When a 125 kg robot pushes off, its hinged steel toe alone may carry 1226 N on an indoor floor. The toe needs a gripping contact, and its load is worked out from the moments about the hinge and the ankle, which their oil pressures give, so contact must lie clearly ahead of the hinge. From the hinge, the toe's flat underside is 12 mm down, 56 mm wide and 36 mm long, with 10 mm front corners; the floor is 16 mm down. A cover 2 mm thick lies under the toe, held by two screws in 12 mm bosses, 18 mm to each side and 26 mm ahead. It has an opening for the contact, 0.5 mm larger all round. Four are needed a year.

The contact must be 4 mm thick to reach the floor, stay ahead of the hinge and leave both screws free. A T cut by laser from 4 mm rubber sheet and bonded to the toe does this without a mould.

The band is the toe's full 56 mm wide and runs from 8 to 18.5 mm ahead of the hinge, so any load on it makes a moment that can be read. A 22 mm tongue continues between the screw bosses to 35 mm, 1 mm short of the toe's front. It clears each boss by 1 mm.

The area is 56 × 10.5 + 22 × 16.5 = 951 mm², so the whole weight presses with 1.3 MPa. The rubber stands 2 mm below the cover, which therefore stays off the floor.

The part in build123d (millimetres):

```python
"""Toe tread."""

import functools
import math
from types import SimpleNamespace as Sizes
from build123d import *

TREAD_T = 4
TOE_HALF = 28
TOE_TREAD = Sizes(back=-8, band=-18.5, front=-35, tongue=11)  # ahead of the hinge, so that the toe's and the ankle's oil pressures give its load
route_cards = {}  # for each piece: its turned profile, its shape before drilling, its holes and its threads


def piece(make):
    """Builds a piece once and keeps its route card."""
    built = {}

    @functools.wraps(make)
    def once(*sizes):
        global _card
        if repr(sizes) not in built:
            _card = Sizes(profile=None, blank=None, holes=[], threads=[])
            built[repr(sizes)] = part = make(*sizes)
            route_cards[id(part)] = _card
        return built[repr(sizes)]

    return once


def joined(runs):
    """The face inside runs of one point, two (a line) or three (an arc), joined by lines."""
    edges = []
    for run, following in zip(runs, runs[1:] + runs[:1]):
        if len(run) > 1:
            edges.append(Edge.make_three_point_arc(*run) if len(run) == 3 else Edge.make_line(*run))
        if (run[-1] - following[0]).length > 1e-6:
            edges.append(Edge.make_line(run[-1], following[0]))
    return Face(Wire(edges))


def corners(*points):
    """A polygon of (u, v); a third number rounds that corner, or chamfers it if negative."""
    spots, runs = [Vector(p[0], p[1]) for p in points], []
    for k, (point, spot) in enumerate(zip(points, spots)):
        size = point[2] if len(point) > 2 else 0
        back, ahead = (spots[k - 1] - spot).normalized(), (spots[(k + 1) % len(spots)] - spot).normalized()
        if size > 0:
            half = math.radians(back.get_angle(ahead)) / 2
            crown = spot + (back + ahead).normalized() * (size / math.sin(half) - size)
            runs.append([spot + back * (size / math.tan(half)), crown, spot + ahead * (size / math.tan(half))])
        else:
            runs.append([spot - back * size, spot - ahead * size] if size else [spot])
    return joined(runs)


def pad(axis, outlines, start, end, mode=Mode.ADD):
    """Extrudes outlines along "x" (drawn in y, z), "y" (in x, z) or "z" (in x, y)."""
    low, high = sorted((start, end))
    plane = {"x": Plane.YZ.offset(low), "y": Plane.XZ.offset(-high), "z": Plane.XY.offset(low)}[axis]
    with BuildSketch(plane) as sketch:
        add(outlines)
    extrude(sketch.sketch, high - low, dir=plane.z_dir, mode=mode)


def toe_tread_outline(grow=0):
    """A band across the toe, and a tongue between the cap's two screws."""
    t = TOE_TREAD
    half = [(t.tongue + grow, t.front - grow, 3), (t.tongue + grow, t.band - grow, 3), (TOE_HALF + grow, t.band - grow, 2), (TOE_HALF + grow, t.back + grow, 2)]
    return corners(*half, *[(-x, *rest) for x, *rest in half[::-1]])


@piece
def make_toe_tread():
    """z = 0 is the floor, 16 below the hinge's axis; y = 0 lies under that axis, and the toe points toward -y."""
    with BuildPart() as tread:
        pad("z", toe_tread_outline(), 0, TREAD_T)
    return tread.part


result = make_toe_tread()
```
